A floating rescue drone has three round hatches in its curved deck, over batteries and electronics. Design their common cover; 1,500 are needed a year.

Datum: the hatch's middle on the deck's skin.

- The deck is part of a ring of 298 mm radius, with a crown of 127 mm radius across it.
- The cover lies in a recess 3 mm deep, parallel to the skin and 147.2 mm across at its floor, around a 112 mm opening.
- Six M3 nuts stand square to the skin, one of them toward the ring's middle. Their axes cross the skin on a 128 mm circle. Their flanges are 7.5 mm across and rise 0.8 mm from the recess floor.
- A sponge gasket, 110 mm inside, 118 mm outside and 3.6 mm thick, must be squeezed to about 2.2 mm, however hard the screws are tightened.
- IP67: a metre of water presses on it with about 110 N.
- Sun, salt and frequent opening.

The squeeze mustn't depend on the user's hand, so the cover has a stop at each screw. The stop is 1.4 mm high and lands on the nut's 0.8 mm flange, which holds the gasket at 2.2 mm there, or 39% squeezed. Between the screws the cover can bow a little.

ASA stands sun and salt, and 1,500 a year justify injection moulding. The plate is 2.5 mm thick and 146 mm across, curved like the deck. Its top stands 2.2 + 2.5 - 3 = 1.7 mm proud.

A lip 1.5 mm thick, 3 mm deep and 110.4 mm across goes inside the gasket, which stretches over it and stays on the cover when that is lifted off. With the gasket squeezed, the lip also dips 0.8 mm into the opening. On the loose gasket it still ends 3.6 - 3 = 0.6 mm above it, so the user has to press the cover down by more than that to centre it roughly before the screws go in.

The screw holes stand square to a curved skin, so they point in different directions. They're drilled at 3.4 mm after moulding, which keeps the tool free of slanted pins.

The cover fits the ring's curve only one way round, and its round edge and even screw circle don't show which. After half a turn the screw circle still matches, but the cover misses the deck's curve by 2.6 mm at four of the screws. That is more than the gasket's 1.4 mm of squeeze, so water can reach the batteries. So the top has an arrow toward the ring's middle, 15 mm long seen from above and sunk 0.5 mm, which leaves 2 mm of plate under it. The arrow shows the right way but doesn't bar the wrong one, as the nuts still take both.

The part in CadQuery (millimetres):

```python
"""Hatch cover. The origin lies 116 mm below the hatch's middle on the skin; z points up and y toward the ring's middle."""

import math
import cadquery as cq

MID = 58  # the hull's widest line
RING_R, RING_HALF, SIDE_R = 298, 93, 40
KEEL_HALF = 15  # flat band that it stands on
COVER_D = 146
COVER_T = 2.5
ARROW = [(0, 50), (-5, 43), (-1.5, 43), (-1.5, 35), (1.5, 35), (1.5, 43), (5, 43)]  # points at the ring's middle
ARROW_DEPTH = 0.5
HATCH_SCREW_R, HATCH_SCREWS = 64, 6
RECESS = 3
OPENING_D, COVER_LIP = 112, 3
LIP_R = OPENING_D / 2 - 0.8
GASKET_SET = 2.2
NUT_FLANGE = 0.8
CLEAR = {2: 2.4, 3: 3.4, 4: 4.5}


def shoulder_radius(run):
    """Radius of the arc that leads from the hull's side to its crown or keel over that run."""
    return (run**2 + MID**2 - SIDE_R**2) / (2 * (MID - SIDE_R))


CROWN_R = shoulder_radius(RING_HALF - SIDE_R)


def on_deck(radius, angle):
    """A plane parallel to the deck, at that radius and angle from a hatch's middle."""
    a = math.radians(angle)
    spot = cq.Vector(radius * math.cos(a), radius * math.sin(a), 0)
    out = spot - cq.Vector(0, RING_R, 0)
    lean = (out.Length - RING_R) / CROWN_R
    normal = out.normalized() * lean + cq.Vector(0, 0, math.sqrt(1 - lean**2))
    return cq.Plane(spot + cq.Vector(0, 0, 2 * MID - CROWN_R + CROWN_R * normal.z), normal=normal)


COVER_SCREWS = [on_deck(HATCH_SCREW_R, 90 + k * 360 / HATCH_SCREWS) for k in range(HATCH_SCREWS)]
COVER_TOP = GASKET_SET + COVER_T - RECESS  # the cover stands this much proud of the deck


def ring(inset):
    """The plain ring, that much under its skin: an oval of tangent arcs, revolved."""
    bilge_r = shoulder_radius(RING_HALF - SIDE_R - KEEL_HALF)
    side = cq.Vector(RING_HALF - SIDE_R, 0)
    crown = cq.Vector(RING_HALF - SIDE_R, CROWN_R - MID).normalized() * (SIDE_R - inset) + side
    chine = cq.Vector(RING_HALF - SIDE_R - KEEL_HALF, MID - bilge_r).normalized() * (SIDE_R - inset) + side
    return (
        cq.Workplane("XZ", origin=(RING_R, 0, MID))
        .moveTo(-KEEL_HALF, inset - MID)
        .lineTo(KEEL_HALF, inset - MID)
        .tangentArcPoint((chine.x, chine.y), relative=False)
        .tangentArcPoint((crown.x, crown.y), relative=False)
        .tangentArcPoint((-crown.x, crown.y), relative=False)
        .tangentArcPoint((-chine.x, chine.y), relative=False)
        .tangentArcPoint((-KEEL_HALF, inset - MID), relative=False)
        .close()
        .revolve(360, (-RING_R, 0), (-RING_R, 1))
        .rotate((0, 0, 0), (0, 0, 1), 80)
    )


def hatch_ring(depth):
    """The same ring about a hatch's middle."""
    return ring(depth).translate((0, RING_R, 0))


def cover_moulding():
    under = RECESS - GASKET_SET
    boss = GASKET_SET - NUT_FLANGE
    base = cq.Workplane("XY", origin=(0, 0, MID))
    lip = base.circle(LIP_R).circle(LIP_R - 1.5).extrude(2 * MID).cut(hatch_ring(under + COVER_LIP))
    arrow = base.polyline(ARROW).close().extrude(2 * MID).cut(hatch_ring(ARROW_DEPTH - COVER_TOP))
    cover = base.circle(COVER_D / 2).extrude(2 * MID).cut(hatch_ring(under)).union(lip)
    # Stops that land on the rivet nuts and so set the gasket's squeeze
    stop = (
        cq.Workplane("XZ")
        .polyline([(0, -boss), (3.4, -boss), (4.7, 0.6), (0, 0.6)])
        .close()
        .revolve(360, (0, 0), (0, 1))
        .translate((0, 0, -under))
        .val()
    )
    for place in COVER_SCREWS:
        cover = cover.union(cq.Workplane(obj=stop.moved(place.location)))
    cover = cover.intersect(hatch_ring(-COVER_TOP))
    return cover.cut(arrow)  # shows which way round the cover fits


cover = cover_moulding()
for place in COVER_SCREWS:
    cover = cover.cut(cq.Workplane(place).circle(CLEAR[3] / 2).extrude(5, both=True))

result = cover
```
